This part joins a robotic mower's drive wheel to its gearmotor. Measure outward from the face on which the wheel seats. The motor's 12 mm shaft ends at +2 and has a 4 mm cross hole at -10. The motor's shaft seal ends at -17.5. The wheel has a 20.2 mm bore and three 5.4 mm holes on a 38 mm circle for 5 mm dowels, and its inner ribs leave 60 mm free across. A hand nut with an M8 thread between +17.5 and +25.5 clamps the wheel against its seat and bears on it at +15.5. Torque peaks at 15 N m in both directions, and the wheel carries up to 164 N. It all runs in wet grass. We need 20,000 a year.

Bore, wheel seat, pilot and thread must share one axis, so I turn them from one slug of 303, which cuts freely and stands the wet. The 12 mm bore takes the shaft, and a 4 mm pin through the 24 mm boss carries the torque. At 15 N m each end of the pin sees 15 / 0.012 = 1,250 N, or about 100 MPa in shear.

A flange 52 mm across and 4 mm thick seats the wheel. Its three reamed holes, 0.02 mm under size, hold the dowels, which take 263 N each. The 20 mm pilot ends at +14.5, 1 mm short of the nut's seat, so the nut clamps the wheel and not the hub. Beyond a 6.2 mm relief the M8 stud runs to +28, past the end of the nut's thread. The boss starts at -16 and leaves 1.5 mm to the seal.

The model, in build123d:

```python
"""Wheel hub. Pinned to the gearmotor's shaft; three dowels drive the wheel, and its stud takes the hand nut.

z runs outward, and the face on which the wheel seats lies at z = 12."""

import math
from build123d import *

CUT = Mode.SUBTRACT
WEB_W = 12
SHAFT_D, HUB_FLANGE_D, HUB_PILOT_D, HUB_STUD, DRIVE_PIN_D, DRIVE_PIN_R = 12, 52, 20, 8, 5, 19
CROSS_PIN_D, CROSS_PIN_W = 4, 2
PIN_PRESS = 0.02


def outline(points, grow=0.0, plane=Plane.XY):
    """A closed wire through corners (u, v) or (u, v, radius), set out by grow."""
    spots = [Vector(*p[:2]) for p in points]
    hand = math.copysign(1, sum(a.cross(b).Z for a, b in zip(spots, spots[1:] + spots[:1])))
    ends, edges = [], []
    for k, corner in enumerate(points):
        come, go = (spots[k] - spots[k - 1]).normalized(), (spots[(k + 1) % len(spots)] - spots[k]).normalized()
        turn = math.atan2(come.cross(go).Z, come.dot(go))
        tip = spots[k] + Vector((come + go).Y, -(come + go).X) * (hand * grow / (1 + come.dot(go)))
        if len(corner) > 2 and corner[2]:
            radius = max(corner[2] + grow * hand * math.copysign(1, turn), 0.4)
            leg = radius * math.tan(abs(turn) / 2)
            ends.append((tip - come * leg, tip + go * leg))
            edges.append([Edge.make_tangent_arc(ends[-1][0], come, ends[-1][1])])
        else:
            ends.append((tip, tip))
            edges.append([])
    return plane * Wire([e for k, arc in enumerate(edges) for e in (*arc, Edge.make_line(ends[k][1], ends[(k + 1) % len(ends)][0]))])


def peg(at, d, start, end, lean=0.0, plane=Plane.XY):
    """A round pin, d across at start, that narrows toward end by lean degrees."""
    foot = Plane(plane.from_local_coords((*at[:2], start)), x_dir=plane.x_dir + plane.y_dir * 0.4, z_dir=plane.z_dir * math.copysign(1, end - start))
    long = abs(end - start)
    return Solid.make_cone(d / 2, d / 2 - long * math.tan(math.radians(lean)), long, foot) if lean else Solid.make_cylinder(d / 2, long, foot)


def ring(count, radius, start=0.0, x=0.0, y=0.0):
    return [(x + radius * math.cos(a), y + radius * math.sin(a)) for a in (math.radians(start + 360 * k / count) for k in range(count))]


def turned(profile):
    """A profile (r, z) or (r, z, radius) revolved about z."""
    return Solid.revolve(Face(outline(profile, 0, Plane.XZ)), 360, Axis.Z).rotate(Axis.Z, 17)


def drill(spots, d, start, end, lean=0.0):
    add([peg(p, d, start, end, lean) for p in spots], mode=CUT)


HUB_BORE = [(0, 17.75), (SHAFT_D / 2 - 0.1, 15.6), (SHAFT_D / 2 - 0.1, 15), (SHAFT_D / 2, 15), (SHAFT_D / 2, -3.5), (SHAFT_D / 2 + 0.5, -4)]
HUB_BOSS = [(11.5, -4), (12, -3.5), (12, WEB_W - 4), (HUB_FLANGE_D / 2, WEB_W - 4)]
HUB_PILOT = [(HUB_PILOT_D / 2, WEB_W), (HUB_PILOT_D / 2, 26), (HUB_PILOT_D / 2 - 0.5, 26.5)]
HUB_RELIEF_D, HUB_STUD_Z = 6.2, (29, 40)

(root, tip), r = HUB_STUD_Z, HUB_STUD / 2
threaded = [(HUB_RELIEF_D / 2, HUB_PILOT[-1][1]), (HUB_RELIEF_D / 2, root), (r, root), (r, tip - 0.8), (r - 0.8, tip), (0, tip)]
with BuildPart() as hub:
    add(turned([*HUB_BORE, *HUB_BOSS, (HUB_FLANGE_D / 2, WEB_W), *HUB_PILOT, *threaded]))
    drill(ring(3, DRIVE_PIN_R), DRIVE_PIN_D - PIN_PRESS, WEB_W - 5, WEB_W + 1)
    add(peg((0, CROSS_PIN_W), CROSS_PIN_D - PIN_PRESS, -13, 13, plane=Plane.XZ), mode=CUT)

result = hub.part
```
